The top of a patrol robot's lidar needs a cover against rain, hail and hands. The lidar is a plain upright cylinder, 103 mm across, with a flat top 72 mm above its foot. Its beams leave all round, so everything lower than 58 mm above the foot must stay open. The cylinder has no threads or holes, and the cover never has to come off. Water must run off the cover and drip clear of the window. The robot may be 167 mm taller than it is at the lidar's top, so height is no concern. We fit 50 a year.

The only hold is the last 14 mm of the cylinder, so the cover is a cap that slips over it and is bonded. A bore of 103.3 mm leaves 0.15 mm all round for adhesive, and the flat roof inside sits on the lidar's top when the rim is exactly at the limit of the beams. A small chamfer leads it on.

The outside is 118 mm, so the rim stands 7.5 mm out from the window. That alone doesn't make water drip clear: a flat underside would be nearly 6 mm wide, and water could creep along it to the window, the more so when the robot stands on a slope. So the underside has a drip groove 3 mm wide and 2 mm deep, from 108 to 114 mm across, turned in the same set-up as the bore. To get past, water would have to climb the groove's outer wall, so it drips off outside it, at least 5.5 mm out from the window. The top is a shallow dome, 14 mm high over 116 mm, level at its crown, where no water can stand.

It is turned from 6061 bar in two set-ups and painted. The dome is left solid, which saves a cut inside but makes the cap about 0.38 kg. That is the price of the simple shape.

The model, in CadQuery:

```python
"""Lidar cap. z = 0 is its rim, 58 mm above the lidar's foot."""

import math

import cadquery as cq

LIDAR_D = 103
CAP_OUT = [(116, 0), (118, 1), (118, 15), (116, 17)]
CAP_H = 31
CAP_IN = [(LIDAR_D + 1.3, 0), (LIDAR_D + 0.3, 0.5), (LIDAR_D + 0.3, 14)]
CAP_DRIP = [(108, 0), (108, 2), (114, 2), (114, 0)]  # groove that keeps water from creeping in to the window

# the domed top is level at the axis
edge_r, edge_z = CAP_OUT[-1][0] / 2, CAP_OUT[-1][1]
rise = CAP_H - edge_z
dome_r = (edge_r**2 + rise**2) / (2 * rise)
half = math.asin(edge_r / dome_r) / 2
dome_mid = (dome_r * math.sin(half), CAP_H - dome_r * (1 - math.cos(half)))

result = (
    cq.Workplane("XZ")
    .polyline(
        [(0, CAP_H), (0, CAP_IN[-1][1])]
        + [(d / 2, z) for d, z in CAP_IN[::-1] + CAP_DRIP + CAP_OUT]
    )
    .threePointArc(dome_mid, (0, CAP_H))
    .close()
    .revolve(360, (0, 0, 0), (0, 1, 0))
)
```
